We need the block that keeps three infrared parts from seeing each other inside a toy robot's chest. Two emitters flank a receiver on a circuit board, at 10.2 mm pitch. They must see out, but no light may pass from emitter to receiver inside.

Datum is the flat seat inside the chest wall. The board's face lies 8.1 mm behind it. The wall has a bed 8.8 mm wide with round ends on the outer centres, and holes of 6.6, 8.0 and 6.6 mm. The chest's surface recess wants the rims 3.3 mm ahead of the datum in the middle and 2.8 mm at the sides.

The receiver needs a space of 8.4 × 6.2 mm, 5.2 mm high from the board. Each opening takes a window with a 4.4 mm body and a 5.6 mm flange, 0.8 mm thick, put in from behind; the flange's front lies 1 mm behind the datum.

Indoor use, no load beyond a child's finger. 100,000 a year.

Light leaking sideways would read as a hand, so the material matters first: ABS filled with carbon black, which stops infrared. It is injection moulded as one block, so the block itself has no joints for light to pass.

The block is 8.6 mm wide and 7.8 mm deep, which leaves 0.3 mm between its foot and the board. A deeper block with only 0.05 mm to spare would still leave an open slit under the foot, from each emitter's tube to the receiver's pocket, and let some light through. So a gasket of soft foam, filled with carbon black like the block, goes between foot and board. It is 0.5 mm thick and cut to the foot's outline and openings. The 0.3 mm of room squeezes it by 40%, and through it the board holds the block in place. The pocket's ceiling lies 5.25 mm from the board, which clears the receiver's 5.2 mm. About 3 mm of solid plastic stands between the receiver's pocket and each emitter's tube. Beside the pocket the outer wall is still more than 1 mm.

Three rims of 6.4, 7.8 and 6.4 mm pass through the chest with 0.2 mm play. Each tube is 4.5 mm at the front and steps to 5.7 mm behind, which forms the shoulder for the window's flange. The tubes widen from that step toward both ends, so the two mould halves draw straight apart. A chamfer opens each rim.

CAD program (FreeCAD, mm):

```python
"""Sensor bezel. Opaque block between board and chest: the receiver and each emitter look out through a tube of their own."""

import math
import FreeCAD as App
import Part
from FreeCAD import Vector

DRAFT = 0.7
LINK_PLAY, PIN_PLAY = 0.1, 0.05  # of the windows in their tubes, on the diameter, and over the receiver
GASKET_ROOM = 0.3  # between the block's foot and the board, for a gasket of black foam 0.5 thick that shuts out stray light
WINDOW_PITCH, WINDOW_DS, WINDOW_FRONT = 10.2, (6.4, 7.8, 6.4), 28.9
WINDOW_SEAT, WINDOW_STRIP, RECEIVER_ROOM = 25.6, 8.6, (8.4, 6.2, 5.2)
LENS_D = 4.4
LENS_FLANGE_D = 5.6
LENS_SEAT = -1
SENSOR_FACE = 17.5


def cone(at, d, z0, z1, draft=DRAFT):
    """A round boss or hole, d across at z0, that widens by its draft toward z1."""
    long = abs(z1 - z0)
    return Part.makeCone(d / 2, d / 2 + long * math.tan(math.radians(draft)), long, Vector(*at, z0), Vector(0, 0, z1 - z0))


def pocket(wide, tall, z0, z1, draft=DRAFT):
    """A rectangular pocket, wide by tall at z0, that widens by its draft down to z1."""
    x, y, grow = wide / 2, tall / 2, (z0 - z1) * math.tan(math.radians(draft))
    wedge = Part.makeWedge(-x - grow, z1, -y - grow, -y, -x, x + grow, z0, y + grow, y, x)
    wedge.rotate(Vector(0, 0, 0), Vector(1, 0, 0), 90)  # a wedge narrows along y
    return wedge


def lead_in(at, d, mouth, toward, size):
    """The chamfer at the mouth of a hole that runs toward that height."""
    way = math.copysign(1, toward - mouth)
    return cone(at, d - 0.4, mouth + way * (size + 0.2), mouth - way * 0.05, 45)


def polygon(points):
    return Part.Face(Part.makePolygon(points + points[:1]))


WINDOWS = [((k * WINDOW_PITCH, 0), d) for k, d in zip((-1, 0, 1), WINDOW_DS)]

band, high, foot = 1.2, WINDOW_FRONT - WINDOW_SEAT, SENSOR_FACE + GASKET_ROOM - WINDOW_SEAT
wide, tall, deep = RECEIVER_ROOM

# half the block's section, from its top down to its foot: straight over the band, then drafted
r = WINDOW_STRIP / 2
side = [(r, 0), (r, -band), (r - (-band - foot) * math.tan(math.radians(DRAFT)), foot)]

middle = polygon([Vector(-WINDOW_PITCH, -y, z) for y, z in side]
                 + [Vector(-WINDOW_PITCH, y, z) for y, z in reversed(side)]).extrude(Vector(2 * WINDOW_PITCH, 0, 0))
end = polygon([Vector(WINDOW_PITCH, -y, z) for y, z in [(0, 0)] + side + [(0, foot)]]).revolve(
    Vector(WINDOW_PITCH, 0, 0), Vector(0, 0, 1), 180)
bezel = middle.multiFuse([end, end.mirror(Vector(0, 0, 0), Vector(1, 0, 0))]).removeSplitter()

bezel = bezel.cut(pocket(wide, tall, SENSOR_FACE + PIN_PLAY + deep - WINDOW_SEAT, foot))
for at, d in WINDOWS:
    rim = high - abs(at[0]) / 20
    bezel = bezel.fuse(cone(at, d, 0, rim, -1))
    for hole in (cone(at, LENS_FLANGE_D + LINK_PLAY, LENS_SEAT, foot),
                 cone(at, LENS_D + LINK_PLAY, LENS_SEAT, rim),
                 lead_in(at, LENS_D + LINK_PLAY, rim, 0, (d - LENS_D) / 2 - 0.8)):
        bezel = bezel.cut(hole)

result = bezel.removeSplitter()
Part.show(result)
```
